- Purpose: the overhead member from which a wearable robot hangs behind its wearer.
- Held by: a gantry whose jaws take a 90 mm square section. At most 800 mm of length fits between the gantry's legs.
- Carries: two wire ropes on M10 eye bolts, 650 mm apart in one line along the underside. The eye bolts need some adjustment along that line.
- Load: 75 kg in all. Each rope pulls down with 368 N and inward with 121 N.
- Dry hall, no weather.
- Quantity: 2 a year.

The gantry's jaws fix the outside at 90 × 90 mm, and the eye bolts should slide along a line. Stock slot profile in 6063-T6 offers both, so the only work is two saw cuts.

The length is 690 mm. With the eye bolts 325 mm from the middle, 20 mm remains beyond each, enough to keep a 24 mm slot nut wholly inside its slot. It also leaves 110 mm free between the gantry's legs.

If the gantry grips the beam in the middle, each side bends it with 368 × 0.325 = 120 N m. The eye bolts hang from one of the two slots underneath, 22.5 mm off the centreline. Their inward pull of 121 N is held by the clamped nuts.

The part in CadQuery (millimetres):

```python
"""Beam."""

import cadquery as cq

TAP_DRILL = {2.5: 2.05, 3: 2.5, 4: 3.3, 5: 4.2, 6: 5, 8: 6.8, 10: 8.5}
BEAM = 90
BEAM_L = 690
BEAM_LIP = 6


def turned(p, k):
    for _ in range(k):
        p = (-p[1], p[0])
    return p


def slotted(size, centres, slot):
    """The outline of a square slot profile; slot is half a T-slot as (across, depth)."""
    side = [(size / 2, -size / 2)]
    for c in centres:
        side += [(size / 2 - d, c - w) for w, d in slot] + [(size / 2 - d, c + w) for w, d in reversed(slot)]
    return [turned(p, k) for k in range(4) for p in side]


BEAM_SECTION = slotted(BEAM, [-BEAM / 4, BEAM / 4], [(6, 0), (5, 1), (5, BEAM_LIP), (9.8, BEAM_LIP), (9.8, 10), (4.5, 16)])
BEAM_VOIDS = ([[(x + u, y + v) for u, v in ((-3.6, -3.6), (3.6, -3.6), (3.6, 3.6), (-3.6, 3.6))] for x in (-38.8, 38.8) for y in (-38.8, 38.8)]
              + [[turned(p, k) for k in range(4) for p in ((42.4, -9.6), (42.4, 9.6), (33, 9.6), (25, 14.4), (14.4, 14.4), (14.4, 25), (9.6, 33))]])
BEAM_CORES, BEAM_CORE = [(x, y) for x in (-22, 22) for y in (-22, 22)], TAP_DRILL[10]

part = (
    cq.Workplane("YZ")
    .polyline(BEAM_SECTION).close()
    .extrude(BEAM_L)
    .edges("(>Y or <Y) and (>Z or <Z)")
    .fillet(3)
)
for void in BEAM_VOIDS:
    part = part.cut(cq.Workplane("YZ").polyline(void).close().extrude(BEAM_L))
part = part.cut(cq.Workplane("YZ").pushPoints(BEAM_CORES).circle(BEAM_CORE / 2).extrude(BEAM_L))

result = part
```
